The lowest shelf of a delivery robot's trolley also fastens the whole trolley to the base. Measure forward from its rear edge and down from its top. Six M6 threads in the base lie 50 mm down, 60, 232 and 465 mm forward, 232 mm to each side. Four posts, 25 mm square, stand in the corners of a 510 x 500 mm rectangle, and the nose reaches 608 mm forward. A catering tray of 468 x 420 mm, whose basin is 436 x 388 mm at the mouth, hangs in the shelf with 10 kg in it. With the tray out, a battery lid of 466 x 384 mm, whose rear end lies 32 mm forward, must come up through the same opening. It gets soup and wet cloths. 120 a year.

Top, feet and all rims but the nose's can come from one sheet: 1.5 mm DC01, laser cut and folded, then powder coated with the welded trolley.

The opening is 438 x 390 mm. The basin drops in with 1 mm all round, the tray's edge rests on 15 mm of shelf, and the battery lid passes with 3 mm on each side. The lid is longer than the opening: its front end lies 498 mm forward, 17 mm past the opening's front edge. So it first slides 20 mm back under the rear edge, which leaves 10.5 mm to the rear rim, and then tilts out, front end first.

The sides fold down 50 mm and return 35 mm inward. These returns lie on the base and take the six screws, so no feet are needed, and the channel stiffens the long edges. Above each screw a 16 mm hole in the top lets the screw and driver through, and is plugged afterwards.

Corner notches with 0.2 mm of play locate the posts for welding. The rear edge has a plain 50 mm rim. The curved nose is left flat, since a brake can't fold it; a rolled strip, 1.5 mm thick and 48.5 mm high, is welded under its edge as the rim. Four 8 mm holes there take plugs.

CAD program (CadQuery, mm):

```python
"""Bottom shelf."""

import math
import cadquery as cq

SIDES = (-1, 1)
CLEAR = {3: 3.4, 4: 4.5, 5: 5.5, 6: 6.6, 8: 9}  # clearance holes, ISO 273 medium


def both(points):
    """The points (x, y) and their images on the other side."""
    return [(x, side * y) for side in SIDES for x, y in points]


LEDGE_HOLE = 16  # hole in the panel
WIDTH = 500
NOSE_X, NOSE_R, CORNER_R, NOSE_FLAT = -608, 640, 40, 2
NOSE_SWEEP = math.asin((WIDTH / 2 - CORNER_R) / math.hypot(NOSE_R - CORNER_R, NOSE_FLAT)) - math.atan2(NOSE_FLAT, NOSE_R - CORNER_R)
TROLLEY_SCREWS = both([(-465, 232), (-232, 232), (-60, 232)])
SHELF_T = 1.5
SHELF_RIM = 50
SHELF_RETURN = 35
POST = 25
POST_PLAY = 0.2
TROLLEY_L = 510
POST_X, POST_Y = (POST / 2 - TROLLEY_L, -POST / 2), (WIDTH - POST) / 2
TRAY_W = 420
TRAY_RIM = 16
TRAY_X = -262
TRAY_L = 468
SMALL_PLUG_D = 8
NOSE_PLUGS = both([(-552, 216), (-556, 48)])


def plan():
    """The robot's outline from above; it ends square at x = 0."""
    half = WIDTH / 2
    sin, cos = math.sin(NOSE_SWEEP), math.cos(NOSE_SWEEP)
    nose_x, nose_y = NOSE_X + NOSE_R * (1 - cos), NOSE_R * sin
    flat_x, flat_y = nose_x + NOSE_FLAT * sin, nose_y + NOSE_FLAT * cos
    corner_x = flat_x + CORNER_R * cos
    middle = math.pi / 4 + NOSE_SWEEP / 2
    mid_x = corner_x - CORNER_R * math.cos(middle)
    mid_y = half - CORNER_R + CORNER_R * math.sin(middle)
    return (
        cq.Workplane("XY")
        .moveTo(0, -half)
        .lineTo(corner_x, -half)
        .threePointArc((mid_x, -mid_y), (flat_x, -flat_y))
        .lineTo(nose_x, -nose_y)
        .threePointArc((NOSE_X, 0), (nose_x, nose_y))
        .lineTo(flat_x, flat_y)
        .threePointArc((mid_x, mid_y), (corner_x, half))
        .lineTo(0, half)
        .close()
    )


def shelf_pan():
    t, half, slot = SHELF_T, WIDTH / 2, POST + 2 * POST_PLAY
    side_l, rear_l = TROLLEY_L - 2 * (POST + POST_PLAY), WIDTH - 2 * (POST + POST_PLAY)
    opening = (
        cq.Workplane("XY")
        .center(TRAY_X, 0)
        .rect(TRAY_L - 2 * TRAY_RIM + 2, TRAY_W - 2 * TRAY_RIM + 2)
        .extrude(-t)
        .edges("|Z")
        .fillet(20)
    )
    pan = (
        plan()
        .extrude(-t)
        .cut(opening)
        .pushPoints(both([(-TROLLEY_L / 2, half)]))  # the flanges start here, between reliefs
        .rect(side_l + 2 * t, 6 * t)
        .cutBlind(-t)
        .pushPoints([(0, 0)])
        .rect(6 * t, rear_l + 2 * t)
        .cutBlind(-t)
        .pushPoints(both([(x, POST_Y) for x in POST_X]))
        .rect(slot, slot)
        .cutBlind(-t)
    )
    # bends have an inside radius of one thickness
    side_rim = (
        cq.Workplane("YZ", origin=(-TROLLEY_L / 2, 0, 0))
        .moveTo(half - 3 * t, 0)
        .lineTo(half - 2 * t, 0)
        .tangentArcPoint((2 * t, -2 * t))
        .lineTo(half, 2 * t - SHELF_RIM)
        .tangentArcPoint((-2 * t, -2 * t))
        .lineTo(half - SHELF_RETURN, -SHELF_RIM)
        .lineTo(half - SHELF_RETURN, t - SHELF_RIM)
        .lineTo(half - 2 * t, t - SHELF_RIM)
        .tangentArcPoint((t, t))
        .lineTo(half - t, -2 * t)
        .tangentArcPoint((-t, t))
        .lineTo(half - 3 * t, -t)
        .close()
        .extrude(side_l / 2, both=True)
    )
    rear_rim = (
        cq.Workplane("XZ")
        .moveTo(-3 * t, 0)
        .lineTo(-2 * t, 0)
        .tangentArcPoint((2 * t, -2 * t))
        .lineTo(0, -SHELF_RIM)
        .lineTo(-t, -SHELF_RIM)
        .lineTo(-t, -2 * t)
        .tangentArcPoint((-t, t))
        .lineTo(-3 * t, -t)
        .close()
        .extrude(rear_l / 2, both=True)
    )
    return pan.union(side_rim).union(side_rim.mirror("XZ")).union(rear_rim)


result = (
    shelf_pan()
    .pushPoints(NOSE_PLUGS)
    .hole(SMALL_PLUG_D)
    .pushPoints(TROLLEY_SCREWS)
    .hole(CLEAR[6] + 0.4)
    .pushPoints(TROLLEY_SCREWS)
    .hole(LEDGE_HOLE, 2 * SHELF_T)
)
```
